This part blows hot air into the smoke at the top of a stove's firebox. Two of them lie across the fire, and we need 4,000 a year.

From the tube's middle, the side channels that feed and hold it have their faces at 266.5 to either side. They are 3 thick, with the stove's walls at 300.2. The left socket is 26 in diameter, with a tooth 4 wide that projects 3 inward and marks the direction in which the air must blow. The right socket is 26 wide and 28.5 high. The tube has to go in and come out between the fixed channels, by tilting, and then be kept from sliding out to the right by a 2.9 mm split pin.

It should pass air through 450 to 550 mm², spread evenly over at least 480 of its length. Expect 750 °C in the flame.

At 750 °C mild steel scales away, so this is stainless 304 tube, 25.4 x 1.5, which fits the 26 mm sockets with play.

At 557 long it reaches 12 past each channel face. Pushed right, toward the wall, its left end clears the left channel by nearly 10, so it can be tilted in and slid back.

Eighty holes of 2.8 give 493 mm² over a span of 500. The bore is 394 mm², but both ends are fed, so it does not starve the holes.

A slot 4.76 wide in the left end slips over the tooth and aims the jets. Hot, the tube grows 557 x 0.000018 x 730 = 7.3 mm; the slot leaves about 8 beyond the tooth. A 3.2 hole takes the split pin, which bears on the right channel's face toward the fire. Jets, slot and pin hole lie in one line, so the sawn tube is drilled and notched in one clamping.

The part in CadQuery (millimetres):

```python
"""Rear tube."""

import cadquery as cq

FIREBOX_W = 533
TUBE_D = 25.4
TUBE_WALL = 1.5
TUBE_L = 557
JET_SPAN = 500
REAR_JETS = (80, 2.8)
NOTCH_W = 4.76
NOTCH_L = 19
COTTER_HOLE, COTTER_D = 3.2, 2.9  # ISO 1234
COTTER_X = (FIREBOX_W - COTTER_D) / 2


def jet_xs(count):
    return [JET_SPAN * (k / (count - 1) - 0.5) for k in range(count)]


def make_tube(count, jet):
    tube = (
        cq.Workplane("YZ", origin=(-TUBE_L / 2, 0, 0))
        .circle(TUBE_D / 2)
        .circle(TUBE_D / 2 - TUBE_WALL)
        .extrude(TUBE_L)
    )
    jets = (
        cq.Workplane("XY")
        .pushPoints([(x, 0) for x in jet_xs(count)])
        .circle(jet / 2)
        .extrude(TUBE_D)
    )
    notch = (
        cq.Workplane("XY")
        .center(-TUBE_L / 2, 0)
        .slot2D(2 * NOTCH_L + NOTCH_W, NOTCH_W)
        .extrude(TUBE_D)
    )
    cotter_hole = (
        cq.Workplane("XY", origin=(COTTER_X, 0, -TUBE_D))
        .circle(COTTER_HOLE / 2)
        .extrude(2 * TUBE_D)
    )
    return tube.cut(jets).cut(notch).cut(cotter_hole)


result = make_tube(*REAR_JETS)
```
